We need a 10 litre spray tank, with some air above, for a drone. Datum: craft centre, x forward, z up from the ground. It rests on two 12 mm rails along y at x = ±128, tops at z = 228. Blind nuts for 7 mm holes, at (±100, ±84), hold its top at z = 381. A filler ring with a 45.9 mm spigot meets it at (173.8, 0, 399.4), leaning 40° forward. An outlet with a 27.9 mm spigot and 40 mm flange meets its lowest point, z = 200, in the middle.

Keep clear of: 18 mm legs at x = ±128, y = ±137 at z = 381, spreading 13° downward; a 14 mm boom along y at x = 0, z = 392, with 23 mm round clamps at y = ±130 down to z = 379; pump screws from x = 148. Load: 180 N down, 0.035 bar inside. Pesticides, sun. 150 a year.

A closed vessel for pesticides at 150 a year suits rotational moulding: the mould is cheap and the shell has no seam to leak. HDPE resists the chemicals; a UV-stabilised grade stands the sun. The wall is 3 mm.

The body is 288 x 250 mm and 153 mm high, which gives about 10 litres inside; the sump adds about half a litre. Edges are rounded by 13 and 16 mm, so that the powder builds an even wall and the upper edges pass the legs by 5 mm. The sump tapers from 226 x 216 mm, between the rails, to a 50 mm flat at z = 200, so the last liquid runs to the outlet.

The 60 mm neck leaves the front upper edge at 40° and is the highest point, so air gathers there. It blends in with a 5 mm radius. The 46 mm filler hole, the 28 mm outlet hole and the four 7 mm holes are cut afterwards in a jig, which places them better than the moulding would.

The model, in build123d:

```python
"""Tank."""

from functools import cache
from math import cos, radians, sin
from build123d import *

TANK_RAIL_D = 12
TANK_RAIL_Z = 222
TANK_L, TANK_W, TANK_TOP, TANK_WALL, TANK_CORNER, TANK_EDGE = 288, 250, 381, 3, 16, 13
TANK_FLOOR = TANK_RAIL_Z + TANK_RAIL_D / 2
SUMP_SIZE, SUMP_CORNER, SUMP_D, SUMP_Z = (226, 216), 60, 50, 200
NECK_D = 60
NECK_BORE = 46
NECK_TILT = 40
NECK_MOUTH = (186, 0, 414)
NECK_L = 110
NECK_BLEND = 5
NECK_EDGE = 3.5
RING_L = 19
TANK_SCREWS = [(x, y) for x in (-100, 100) for y in (-84, 84)]
RIVET_NUT_HOLE = 7
OUTLET_SPIGOT = 28
DOWN = (Align.CENTER, Align.CENTER, Align.MAX)
NECK_AXIS = Vector(sin(radians(NECK_TILT)), 0, cos(radians(NECK_TILT)))
NECK_PLANE = Plane(NECK_MOUTH, x_dir=(0, 1, 0), z_dir=NECK_AXIS)


@cache
def tank_body(inset):
    """The shut shape of the tank, so far inside its skin; it stands in the craft's coordinates."""
    end, side, floor, top = TANK_L / 2 - inset, TANK_W / 2 - inset, TANK_FLOOR + inset, TANK_TOP - inset
    with BuildPart() as body:
        with BuildSketch(Plane.XZ):
            with Locations((0, (floor + top) / 2)):
                RectangleRounded(2 * end, top - floor, TANK_CORNER - inset)
        extrude(amount=side, both=True)
        fillet(body.faces().filter_by(Plane.XZ).edges(), TANK_EDGE - inset)
        with BuildSketch(Plane.XY.offset(floor)):  # the sump
            RectangleRounded(*SUMP_SIZE, SUMP_CORNER)
        with BuildSketch(Plane.XY.offset(SUMP_Z + inset)):
            RectangleRounded(SUMP_D, SUMP_D, SUMP_D * 0.4)
        loft(ruled=True)
        with Locations(NECK_PLANE.offset(-RING_L - inset)):
            Cylinder(NECK_D / 2 - inset, NECK_L, align=DOWN)
        fillet(body.edges(Select.NEW), NECK_BLEND + inset)
        fillet(body.faces().sort_by(Axis((0, 0, 0), NECK_AXIS))[-1].edges(), NECK_EDGE - inset)
    return body.part


with BuildPart() as tank:
    add(tank_body(0))
    add(tank_body(TANK_WALL), mode=Mode.SUBTRACT)
    with Locations(NECK_PLANE.offset(-RING_L)):
        Hole(NECK_BORE / 2, 2 * TANK_WALL)
    with Locations(*[(x, y, TANK_TOP) for x, y in TANK_SCREWS]):
        Hole(RIVET_NUT_HOLE / 2, 2 * TANK_WALL)
    with Locations((0, 0, SUMP_Z)):
        Cylinder(OUTLET_SPIGOT / 2, 4 * TANK_WALL, mode=Mode.SUBTRACT)

result = tank.part
```
